The lower flight of an access ladder hinges at the feet of two fixed rails. One of these parts, on the outer side of each rail, carries the hinge.

Datum is the hinge axis, with the rail behind and above it.
- Rail: tube 50 mm deep and 30 mm wide, with 6 mm corner radii. Its 50 mm side lies from 6 to 56 mm behind the axis, and its foot is 28 mm above.
- An M10 screw clamps a 20 mm hinge sleeve against the inner face; the flight's 8 mm thick side turns on it, its middle 5 mm from that face.
- With a person on the lowest rung, the flight pulls each hinge down with 6.5 kN.
- Forty a year, welded on and painted.

The hinge axis is in front of the rail and below it, so the part must reach down and forward from the rail's side. A flat 8 mm plate in S355, laser-cut and tumbled, does this and is welded along its edge.

It rises 100 mm above the axis, which gives 72 mm of overlap on the rail. The upper end is 30 mm wide and lies on the flat of the tube, clear of the corner radii, so the fillet weld has a proper seat. Corners are rounded to 10 mm because people climb past them.

The worst section is through the hole, 53 mm wide less 10.5. The pull gives 19 MPa, and its 9 mm offset from the plate's middle bends it with about 130 MPa, so roughly 150 against a yield of 355. The hole is drilled to 10.5 mm, a close fit, so that the screws set the hinge line.

The model, in build123d:

```python
"""Ladder lug. Built about the hinge, with Y upward; its top lies on the rail's outer side."""

from build123d import *

LADDER_TUBE = (30, 50, 3)
FRAME_X = 1545
LADDER_X = FRAME_X + LADDER_TUBE[1] / 2
LADDER_LATCH_PLATE = (96, 50, 6)
LADDER_HINGE_X = FRAME_X + LADDER_TUBE[1] + LADDER_LATCH_PLATE[2]
LADDER_T, LADDER_EYE_R, LADDER_CORNER_R, LADDER_LUG = 8, 20, 10, (30, 100)  # thickness of the flight's sides and of the lugs; a lug's width at its top, and its height over the hinge
LADDER_SCREW_HOLE = 10.5


def holes(diameter, points):
    """Round holes in the sketch that is open."""
    with Locations(*points):
        Circle(diameter / 2, mode=Mode.SUBTRACT)


(width, height), eye = LADDER_LUG, LADDER_EYE_R
back = LADDER_X - width / 2 - LADDER_HINGE_X
with BuildPart() as lug:
    with BuildSketch() as outline:
        Polygon((-eye, -eye), (eye, -eye), (eye, eye), (back + width, height), (back, height), (back, eye), align=None)
        fillet(outline.vertices(), LADDER_CORNER_R)
        holes(LADDER_SCREW_HOLE, [(0, 0)])
    extrude(amount=LADDER_T)

result = lug.part
```
